- Job: close the far end of a soft air bellows and seat it in the end block of a rubbery rail, on a training glove.
- Bellows end: a plain PVC spout, 10.5 mm outside, 0.8 mm wall, 7.8 mm long up to the first fold.
- Seat in the block: a blind bore of 12.6 mm, 9 mm deep from the block's rear face, with a 0.4 mm radius round its floor. The first fold starts at that rear face.
- A 2 mm hole opens into the bore 2 mm from its floor, and cement can be fed through it.
- On assembly, the closed end leads the wet bellows through five more 12.6 mm rings.
- Loads: up to 210 kPa inside, with 35 N toward the floor; under vacuum, 9.5 N away from it.
- 100,000 a year.

Between spout and seat there is an annulus of only 1.05 mm. A cup fills it: 10.6 mm inside and 12.5 mm outside, so 0.05 mm of cement all round on both faces. The wall is 0.95 mm, which PA6 fills cleanly and which stays round where the spout and the block are both soft.

The cup takes 7 mm of spout and has a 1.2 mm floor. At 8.2 mm overall it stays inside the 9 mm seat, clear of the first fold.

Pressure pushes it onto the block's floor: 35 N on a 10.5 mm flat is 0.4 MPa. Vacuum pulls on the cement: 9.5 N over about 214 mm² of spout is 0.04 MPa.

The nose has a 1 mm radius so that it slips through the rings. The socket's mouth flares to guide the spout in, and half a degree of draft in the socket lets the part leave its core. The outside has no draft: it is short, and shrinks away from its cavity.

The model, in CadQuery:

```python
"""Tip plug. A blind cap, bonded over the bellows' spout. Its round nose leads the bellows through the rail, and it is bonded into the end block, against the floor of its bore.
Z = 0 is the socket's floor, where the spout ends, and Z points to the socket's mouth: the bore's floor lies at Z = -1.2, and the block's rear face at Z = 7.8."""

import cadquery as cq

ROOT_D = 10.5
NECK_D = 13
TIGHT = 0.4  # by which the rail's rings squeeze the bellows' 13 mm necks; this cap is not squeezed
SEAT_D = NECK_D - TIGHT
LEAD_IN = 0.5
SPOUT_D, SOCKET_L, SOCKET_FLOOR, BOND_GAP = ROOT_D, 7, 1.2, 0.1
CAP_D = SEAT_D - BOND_GAP
ROOT_ROUND = 0.4  # twice the radius in the socket's corner
SOCKET_R = (SPOUT_D + BOND_GAP) / 2
SOCKET = [(SOCKET_R - 0.03, 0, ROOT_ROUND / 2), (SOCKET_R + 0.03, SOCKET_L - LEAD_IN), (SOCKET_R + LEAD_IN / 2, SOCKET_L)]
CAP = [(CAP_D / 2 - 0.2, SOCKET_L - 0.01), (CAP_D / 2, SOCKET_L - LEAD_IN)]
profile = [(0, 0), *SOCKET, *CAP, (CAP_D / 2, 0.06 - SOCKET_FLOOR, 2 * LEAD_IN), (0, -SOCKET_FLOOR)]

half = cq.Sketch().polygon([corner[:2] for corner in [*profile, profile[0]]])
for r, z, size in (corner for corner in profile if len(corner) == 3):
    half = half.vertices(cq.selectors.NearestToPointSelector((r, z, 0))).fillet(size).reset()

result = cq.Workplane("XZ").placeSketch(half).revolve(360, (0, 0, 0), (0, 1, 0))
```
